- Pivot of one gripper jaw; it turns with the jaw through 90°, about 0.1 s each way.
- Distances run along the shaft from the jaw's middle.
- Jaw: 12 mm wide, bored 5 H6 over its middle 9.8 mm. Each flank has a recess 6.2 mm wide and 1.1 mm deep.
- Bushes: bored 5 H7, from 6.05 to 13.9 mm on both sides.
- Back: a fixing face at 14 mm, which must stay clear.
- Front: the plate's face is also at 14 mm. A switch cam may be fitted to either end with an M2 screw; it must follow the jaw and not clamp the bush.
- Load: 670 N across the pivot, shared by both bushes.
- Required: 1,600 a year.

The shaft is a journal and a press fit in one, so it is turned from 42CrMo4, hardened and ground.

The journals are 4.98 mm, 0.02 mm under the bushes. The middle is ground to 5.02 mm and pressed into the jaw; the 0.02 mm interference makes shaft and cam follow the jaw. A shoulder 6 mm wide and 1 mm thick stops the pressing at the right depth and lies 0.1 mm under the jaw's flank, so it never rubs on the bush.

Each bush carries about 335 N. At the back, where there is no shoulder, its centre lies 5.1 mm from the press seat, and the bending stress there is 335 × 5.1 / 12.1 = 141 MPa.

The front end stands at 14.1 mm, so a cam screw bears on the shaft and not on the bush. The back end stops at 13.7 mm, 0.3 mm under the fixing face, so a cam there needs a small boss that reaches in to the shaft. Both ends have an M2 thread, 5 mm deep.

CAD program (CadQuery, mm):

```python
"""Pivot shaft. Origin: middle of the jaw; +z looks to the front."""

from math import radians, tan
import cadquery as cq

EDGE = 0.3  # broken edges and lead-ins
THREAD_MOUTH = 0.1  # chamfers of tapped holes
DRILL_POINT = 140
PITCH = {2: 0.4, 3: 0.5, 4: 0.7, 5: 0.8, 6: 1.0}  # ISO metric coarse
RUN_OUT = 2  # pitches of core hole under a blind thread
PIVOT_PLAY = 0.02  # H7/f7, between the ground journals and the greased bushes
SHAFT_PRESS = 0.02  # 5 H6/p6: the shaft turns with its jaw and carries the switch cam
BODY_D = 28
JAW_W = 12
SHAFT_D = 5
SHAFT_FRONT = BODY_D / 2 + 0.1  # the cam screws bear on the shaft, clear of the bushes
SHAFT_BACK = BODY_D / 2 - 0.3  # under the back fixing face
JOURNAL_D = SHAFT_D - PIVOT_PLAY  # the bushes are sized to 5 H7 with a mandrel once they are pressed in
SHOULDER_D, SHOULDER_T = 6, 1  # the shaft is pressed home against it
SHOULDER_SEAT_DEPTH = SHOULDER_T + 0.1
SHAFT_SEAT_L = JAW_W - 2 * SHOULDER_SEAT_DEPTH
CAM_M = 2
CAM_THREAD = 5


def point_length(d):
    return d / 2 / tan(radians(DRILL_POINT / 2))


def tapped(m, depth):
    """A blind thread, full over this depth under its mouth."""
    core = m - PITCH[m]
    thread_end = THREAD_MOUTH + depth
    core_end = thread_end + RUN_OUT * PITCH[m]
    return (
        cq.Workplane("XZ")
        .polyline([
            (0, 0),
            (m / 2 + THREAD_MOUTH, 0),
            (m / 2, -THREAD_MOUTH),
            (m / 2, -thread_end),
            (core / 2, -thread_end),
            (core / 2, -core_end),
            (0, -core_end - point_length(core)),
        ])
        .close()
        .revolve(360, (0, 0), (0, 1))
    )


shaft = (
    cq.Workplane("XY", origin=(0, 0, -SHAFT_BACK))
    .circle(JOURNAL_D / 2)
    .extrude(SHAFT_FRONT + SHAFT_BACK)
    .edges("%CIRCLE")
    .chamfer(EDGE)
)
seat = cq.Workplane("XY").cylinder(SHAFT_SEAT_L, (SHAFT_D + SHAFT_PRESS) / 2)  # press seat of the jaw
shoulder = (
    cq.Workplane("XY", origin=(0, 0, SHAFT_SEAT_L / 2))
    .circle(SHOULDER_D / 2)
    .extrude(SHOULDER_T)
)
shaft = shaft.union(seat).union(shoulder)

# Switch cams fit either end
cam_hole = tapped(CAM_M, CAM_THREAD)
shaft = (
    shaft
    .cut(cam_hole.translate((0, 0, SHAFT_FRONT)))
    .cut(cam_hole.rotate((0, 0, 0), (1, 0, 0), 180).translate((0, 0, -SHAFT_BACK)))
)

result = shaft
```
